The player of a contrabass clarinet sets its height by sliding a floor peg and locking it by hand. This part does the locking.

What is fixed:
- The peg is smooth stainless steel, 7 mm across.
- Its holder has an M4 thread square to the peg, which runs from 3.5 to 8 mm from the peg's axis. The holder's outer face is at 8 mm.

What it must do:
- Hold the peg against 150 N along its length, at any height.
- Be tightened and loosened with finger and thumb, many times a week.
- Stand up to sweat and match the bright metal around it.

Production is 20 a year.

The peg is gripped between the screw's tip and the far wall of the holder. With friction of 0.15 on both faces, 150 N needs a push of 150 / 0.3 = 500 N, or about 0.2 × 4 × 500 = 400 N·mm on an M4 thread.

The head is therefore a flat paddle, 13 mm wide and 3.2 mm thick, on which finger and thumb need about 30 N each. That is a firm twist, and the grip should be tested.

The screw is turned from nickel silver, its head milled on two sides, then silver-plated. Its 8 mm stud meets the peg with the collar still 3.5 mm off the holder, so the collar never stops it short. The relief under the collar, 3 mm across, carries the torque at about 75 MPa.

The part in CadQuery (millimetres):

```python
"""Peg screw. z = 0 is the underside of its collar, 11.5 mm from the peg's axis when the tip meets the peg; the head lies toward +z."""

import cadquery as cq

PITCH, RELIEF = {3: 0.5, 4: 0.7, 5: 0.8}, 1.2  # ISO metric coarse; the groove behind a thread
PADDLE = 0.8
PEG_SCREW = (4, PITCH[4], 8)


def turned(*corners):
    """A turned body from its outline, as (radius, z)."""
    return cq.Workplane("XZ").polyline(corners).close().revolve(360, (0, 0, 0), (0, 1, 0))


def root_d(d, pitch):
    return d - 2 * round(0.7 * pitch, 1)


def stud(d, pitch, length):
    """Outline of a thread below z = 0, with its chamfer and relief"""
    r, root = d / 2, root_d(d, pitch) / 2
    return [(0, -length), (root, -length), (r, r - root - length), (r, -RELIEF), (root, -RELIEF), (root, 0)]


def thumbscrew_blank(d, pitch, length):
    collar, head = d / 2 + 1, 1.5 * d + 0.5
    return turned(*stud(d, pitch, length), (collar, 0), (collar, d), (head - 0.5, d + 1.5), (head, d + 2.5), (head, 2 * d + 1.5),
                  (head - 0.5, 2 * d + 2.5), (collar, 2 * d + 4), (0, 2 * d + 4))


def make_thumbscrew(d, pitch, length):
    """Its head is milled to a flat paddle."""
    sides = (
        cq.Workplane("XY", origin=(0, 0, d))
        .pushPoints([(0, side * (5 + PADDLE * d / 2)) for side in (-1, 1)])
        .box(20, 10, 20, centered=(True, True, False))
    )
    return thumbscrew_blank(d, pitch, length).cut(sides)


result = make_thumbscrew(*PEG_SCREW)
```
